A mower's drive wheel is moulded in glass-filled polypropylene, and its steel shaft is too thin to drive the plastic directly. This insert passes the torque on: up to 9 N m, in both directions, when the wheel catches on a root.

The shaft is 12 mm across with two flats 9 mm apart. They start at a shoulder, the datum, and run 13.5 mm to the shaft's end, where an M6 screw with a washer of 30 mm clamps everything against the shoulder. The washer bears 14 mm from the datum and also has to hold the wheel, whose web is 4 mm thick there. The wheel's pocket begins 1 mm from the datum and will follow whatever outline is chosen, up to 56 mm at its widest. It is wet with grass and fertiliser, and 40,000 are needed a year.

On the shaft's flats 9 N m makes about 63 MPa at their edges. Steel doesn't notice that, but polypropylene would creep and the wheel would soon rattle. So the outside has to be much larger than the inside. A hexagon 48 mm across flats, bearing over 8 mm of its length, presses the plastic with only about 3.5 MPa.

The hexagon is 10 mm high. A neck of 20 mm goes on for 4 mm, as long as the web is thick. The wheel is thus held between hexagon and washer, while the screw's force runs through metal from washer to shoulder.

A bore with two flats and a hexagon would be slow to machine, but both run straight along the axis, which suits pressing from powder; at this number the die pays. Stainless powder needs no coating. A 1 mm chamfer leads the hexagon into the pocket and clears the radius in its corner. The bore has 0.06 mm of play, so the wheel comes off by hand.

The model, in build123d:

```python
"""Wheel hub. Z points outward along the shaft, whose shoulder, the datum, lies at z = 15."""

import math
from build123d import *

CUT = Mode.SUBTRACT
wheel_hub = (15, 29)
hex_flats = 48
hex_top = 25
hex_neck = 20
hex_chamfer, hex_land = 1, 0.15  # the hub's lead-in clears the radius in the wheel's pocket
shaft_d = 12
shaft_flats = 9


def tan(degrees):
    return math.tan(math.radians(degrees))


def polar(r, degrees):
    return r * math.cos(math.radians(degrees)), r * math.sin(math.radians(degrees))


def rect(x0, x1, y0, y1, r=0):
    x0, x1, y0, y1 = *sorted((x0, x1)), *sorted((y0, y1))
    return [(x1, y0, r), (x1, y1, r), (x0, y1, r), (x0, y0, r)]


def pad(x, y, length, width, r=0):
    return rect(x - length / 2, x + length / 2, y - width / 2, y + width / 2, r)


def turns(corners):
    """Each corner with its radius and the directions that lead in and out."""
    points = [Vector(c[0], c[1]) for c in corners]
    for k, (p, c) in enumerate(zip(points, corners)):
        yield p, c[2] if len(c) > 2 else 0, (p - points[k - 1]).normalized(), (points[(k + 1) % len(points)] - p).normalized()


def inset(corners, d):
    """An outline moved inward by d."""
    hand, out = math.copysign(1, sum(a[0] * b[1] - a[1] * b[0] for a, b in zip(corners, corners[1:] + corners[:1]))), []
    for p, r, a, b in turns(corners):
        q = p + Vector(0, 0, hand).cross(a + b) * (d / (1 + a.dot(b)))
        out.append((q.X, q.Y, r and max(r - math.copysign(1, hand * a.cross(b).Z) * d, 0.3)))
    return out


def outline(corners, z=0):
    """A closed wire with rounded corners."""
    spans, edges, up = [], [], Vector(0, 0, z)
    for p, r, a, b in turns(corners):
        half = math.radians(a.get_angle(b)) / 2
        spans.append((p + up - a * r * math.tan(half), [p + up + (b - a).normalized() * r * (1 / math.cos(half) - 1)] if r else [], p + up + b * r * math.tan(half), b))
    for (start, middle, end, way), following in zip(spans, spans[1:] + spans[:1]):
        assert (following[0] - end).dot(way) > 0.01, f"corner radii overlap at {end}"
        edges += [Edge.make_three_point_arc(start, m, end) for m in middle] + [Edge.make_line(end, following[0])]
    return Wire(edges)


def stack(*levels):
    """Straight walls through outlines (corners, z)."""
    return Solid.make_loft([outline(corners, z) for corners, z in levels], ruled=True)


def drafted(corners, z0, z1, draft=1.0):
    """An outline at z0, drawn to z1 with its walls leaning in by the draft."""
    if not draft:
        return Solid.extrude(Face(outline(corners, z0)), (0, 0, z1 - z0))
    return stack((corners, z0), (inset(corners, abs(z1 - z0) * tan(draft)), z1))


def turned(*profile):
    """A profile (r, z, radius) revolved about Z."""
    return Solid.revolve(Plane.XZ * Face(outline(list(profile))), 360, Axis.Z)


def post(d, z0, z1, draft=1.0):
    """A round post, d across at z0, that narrows toward z1."""
    return turned((0, z0), (d / 2, z0), (d / 2 - abs(z1 - z0) * tan(draft), z1), (0, z1))


def pin(d, z0, z1):
    return post(d, z0, z1, 0)


def hexagon(flats):
    return [(*polar(flats / math.sqrt(3), a), flats / 24) for a in range(0, 360, 60)]


def shaft_end(grow, z0, z1):
    """The wheel shaft's two flats."""
    return pin(shaft_d + grow, z0, z1) & drafted(pad(0, 0, 20, shaft_flats + grow), z0, z1, 0)


edge = hex_top - hex_chamfer
with BuildPart() as p:
    add(drafted(hexagon(hex_flats), wheel_hub[0], edge, 0))
    add(drafted(inset(hexagon(hex_flats), hex_land), edge, hex_top, 45))
    add(pin(hex_neck, hex_top, wheel_hub[1]))
    add(shaft_end(0.06, *wheel_hub), mode=CUT)

result = p.part
```
